In a toy's gear train this part turns the drive through a right angle and slows it 3:1. Take as datum the point where its axis crosses the motor's. The motor's ten-tooth pinion, module 0.5 and 6.1 mm across its tips, has teeth from 6 to 9.5 mm along the motor's axis, and the motor shaft ends at 3.6 mm. The part must also drive a thirty-tooth module 0.5 wheel, 2.4 mm wide, cut with a profile shift of -0.3 and 15.7 mm across its tips, on a parallel axis 9.9 mm away; depending on where it is used, that wheel lies somewhere between 1.4 and 4.3 mm to one side of the datum. It spins freely on a 2 mm steel spindle between faces 7.65 mm to the other side and 4.5 mm to the wheel's side. The motor gives 3.1 mN m stalled and 12,000 rpm. Six go into each set, 600,000 a year.

Two gears that turn together on a steel spindle make one acetal moulding, with no joint to slip. The 3:1 step asks for thirty crown teeth, set on a ring from 7.3 to 8.4 mm in radius, within the pinion's length. Each tooth is wider at its root and narrower at its tip toward the outside. They stand on a disc 1.4 mm thick.

The second gear is a ten-tooth pinion along the axis. Its tips reach 3.05 mm, just clear of the motor shaft's end at 3.6 mm. It is 7.6 mm long, so it meets the driven wheel in every position, and one tool serves all six places. At stall its teeth carry 3 × 3.1 / 2.5 = 3.7 N.

The meshing force pushes the crown away from the motor, so a 4.6 mm hub behind the disc runs back to the bearing face and takes that thrust. The bore is 2.2 mm.

The model, in CadQuery:

```python
"""Crown gear."""

import math
import cadquery as cq

DRAFT = 1.0
PLAY = 0.2                        # running clearance
LEAD = 0.3                        # lead-in of bores, pins and spigots
PIN = 2.0
MODULE, SHIFT, PRESSURE_ANGLE, BACKLASH = 0.5, 0.3, 20, 0.06
PINION, WHEEL = 10, 30
CROWN_HUB, CROWN_BACK, CROWN_FACE, CROWN_END = -7.5, -4.7, -3.3, 4.3      # along its axis, from the motor's axis
CROWN_TIP, CROWN_RING, CROWN_TOOTH = -2.15, (7.3, 8.4), ((0.52, 0.21), (0.72, 0.11))    # half widths at root and tip


def tan(degrees):
    return math.tan(math.radians(degrees))


def turned(section):
    """A half section of (radius, z), revolved."""
    return cq.Workplane("XZ").polyline(section).close().revolve(360, (0, 0, 0), (0, 1, 0))


def bore(d, z0, z1):
    """A bore with a lead-in at z0."""
    way, r = math.copysign(1, z1 - z0), d / 2
    return turned([(0, z0), (r + LEAD, z0), (r, z0 + way * LEAD), (r, z1), (0, z1)])


def pinion_outline(plane, teeth=PINION, shift=SHIFT, pressure_angle=PRESSURE_ANGLE):
    """Involute teeth with fully rounded roots, topped."""
    pitch, angle = MODULE * teeth / 2, math.radians(pressure_angle)
    base, tip = pitch * math.cos(angle), pitch + MODULE * (shift + 0.8)
    root, heel = pitch + MODULE * (shift - 1.4), pitch + MODULE * (shift - 1.1)
    thick = MODULE * (math.pi / 2 + 2 * shift * math.tan(angle)) - BACKLASH
    middle = (base + tip) / 2

    def flank(r, tooth, side):
        roll = math.acos(min(base / r, 1))
        half = thick / (2 * pitch) + math.tan(angle) - angle - math.tan(roll) + roll
        turn = math.radians(360 * tooth / teeth) + side * half
        return r * math.cos(turn), r * math.sin(turn)

    outline = plane.moveTo(*flank(heel, 0, -1))
    for k in range(teeth):
        outline = (
            outline.lineTo(*flank(base, k, -1))
            .threePointArc(flank(middle, k, -1), flank(tip, k, -1))
            .lineTo(*flank(tip, k, 1))
            .threePointArc(flank(middle, k, 1), flank(base, k, 1))
            .lineTo(*flank(heel, k, 1))
            .threePointArc(flank(root, k + 0.5, 0), flank(heel, k + 1, -1))
        )
    return outline.close()


def tooth_section(root, tip):
    return [(-root, CROWN_FACE), (root, CROWN_FACE), (tip, CROWN_TIP), (-tip, CROWN_TIP)]


inner, outer = CROWN_RING[0], CROWN_RING[1] - 0.05
tooth = (
    cq.Workplane("YZ", origin=(inner, 0, 0))
    .polyline(tooth_section(*CROWN_TOOTH[0])).close()
    .workplane(offset=outer - inner)
    .polyline(tooth_section(*CROWN_TOOTH[1])).close()
    .loft(ruled=True)
)
teeth = cq.Workplane("XY").polarArray(0, 180 / WHEEL, 360, WHEEL).eachpoint(lambda loc: tooth.val().moved(loc))

hub = 4.6 / 2
crown = turned([
    (0, CROWN_HUB),
    (hub - (CROWN_BACK - CROWN_HUB) * tan(DRAFT), CROWN_HUB),
    (hub, CROWN_BACK),
    (CROWN_RING[1], CROWN_BACK),
    (CROWN_RING[1], CROWN_FACE),
    (0, CROWN_FACE),
])
pinion = pinion_outline(cq.Workplane("XY", origin=(0, 0, CROWN_FACE))).extrude(CROWN_END - CROWN_FACE)

result = crown.union(pinion).union(teeth).cut(bore(PIN + PLAY, CROWN_HUB, CROWN_END))
```
